Around the foot of a robot's turning column runs a loop of cables that must be kept clear of swarf and fingers. Design the cover: two alike halves per robot, 800 halves a year.

Heights are from the robot's mounting face. The cover stands on the fixed base at 24 mm, round a machined collar 671.6 mm across that rises to 48 mm. The collar has M5 threads at 37 mm height, for each half at 30° and 87° to either side of its middle. Above, the column's disc turns with its underside at 140 mm; the disc is 694 mm across. Inside, turning parts reach a radius of 326 mm.

For service the halves must come off with the column in place. Bolt heads round the base stop them from sliding out flat, so they have to pass up over the disc. There is no load but handling.

A thin rolled shell does this job, because it can be sprung open over the 694 mm disc and lifted away. I use 2 mm DC01, laser-cut with its holes, rolled and powder-coated.

The outside is 676 mm, so the 672 mm bore slips over the collar with 0.2 mm to spare all round and stays 10 mm clear of the turning parts. The shell stands from 24 to 137 mm, which leaves 3 mm under the disc.

Each half covers 179.8°, not 180°. That leaves about 1.2 mm at each joint, so the two halves never butt before they seat on the collar. Four 5.5 mm holes match the threads. The outer two lie only 2.9° from the ends and hold the free edges down.

CAD program (FreeCAD, mm):

```python
"""Base ring. One half."""

import math
import FreeCAD as App
import Part
from FreeCAD import Vector

CLEAR = {3: 3.4, 4: 4.5, 5: 5.5, 6: 6.6, 8: 9, 10: 11, 12: 13.5, 14: 15.5, 16: 17.5, 20: 22}


def polar(r, angle):
    return r * math.cos(math.radians(angle)), r * math.sin(math.radians(angle))


BASE_T = 24
RING_D = 676
RING_T = 2
RING_TOP = 137
RING_SCREWS, RING_SCREW_Z, RING_HALF = [-87, -30, 30, 87], 37, 89.9  # for service its two halves are sprung open over the column's disc and lifted off


def hole(origin, normal, d, depth, above=1):
    """A plain hole; the normal points out of the metal."""
    return Part.makeCylinder(d / 2, depth + above, origin - normal * depth, normal)


r_out = RING_D / 2
r_in = r_out - RING_T
profile = Part.makePolygon([
    Vector(r_in, 0, BASE_T),
    Vector(r_in, 0, RING_TOP),
    Vector(r_out, 0, RING_TOP),
    Vector(r_out, 0, BASE_T),
    Vector(r_in, 0, BASE_T),
])
ring = Part.Face(profile).revolve(Vector(0, 0, 0), Vector(0, 0, 1), 2 * RING_HALF)

RING_HOLES = [
    hole(Vector(*polar(r_out, a + RING_HALF), RING_SCREW_Z), Vector(*polar(1, a + RING_HALF), 0), CLEAR[5], 5)
    for a in RING_SCREWS
]
ring = ring.cut(RING_HOLES)

result = ring
Part.show(result)
```
